A folding rear guard swings on two arms, each a tube 90 mm high and 60 wide. We need the piece that joins an arm to its pivot.

Set the datum level with the tube's top, 16 above the pivot. The tube starts 29 behind the pivot. The pivot is a bolt with a 15.94 shoulder. A spring plunger with an M12 body must sit 30 ahead of the pivot, at the same height; it locks the guard up or down in the machine's side plate. Only one side has a plunger. The side plate passes 1.5 outside the arm's inner face, so all of this lies on the inner side.

On a road bump the guard's weight levers on the pivot with 1.8 kN. Outdoors, folded by hand daily. 80 a year.

The pivot and the plunger both lie ahead of the tube, so a flat plate welded to the tube's inner side and reaching forward carries them in one line. It overlaps the tube by 81 in length and 84 in height, which gives a long weld for a small force.

I take 8 mm S355. The pivot then bears on 16 × 8, and 1.8 kN makes 14 MPa. The same thickness gives the plunger's M12 body more than four turns of thread.

The plate's top is level with the tube's, which leaves 8 of metal above the 16 hole. Ahead of the plunger's thread there are 14.

Outline by laser; both holes are finished in one jig, the pivot reamed and the other tapped. Their distance of 30 decides whether the plunger finds its hole, so it shouldn't depend on two set-ups. Both sides get the thread, and one part then fits left and right.

The part in FreeCAD (millimetres):

```python
"""Hinge plate. The origin is level with the tube's top, 16 above the pivot; y runs forward."""

import FreeCAD as App
import Part
from FreeCAD import Vector

HINGE_N = -16
LOCK_R = 30
HINGE_T = 8
PIVOT_D = 16


def hole(d, y, z):
    return Part.makeCylinder(d / 2, HINGE_T + 2, Vector(-HINGE_T / 2 - 1, y, z), Vector(1, 0, 0))


corners = [(50, 0, 12), (-110, 0, 4), (-110, -84, 10), (10, -84, 20), (50, -38, 20)]  # y, z, radius
points = [Vector(-HINGE_T / 2, y, z) for y, z, radius in corners]
plate = Part.Face(Part.makePolygon(points + points[:1])).extrude(Vector(HINGE_T, 0, 0))
for y, z, radius in corners:
    corner = [e for e in plate.Edges if e.CenterOfMass.distanceToPoint(Vector(0, y, z)) < 1e-3]
    plate = plate.makeFillet(radius, corner)

plate = plate.cut(hole(PIVOT_D, 0, HINGE_N))
plate = plate.cut(hole(12, LOCK_R, HINGE_N))

result = plate
Part.show(result)
```
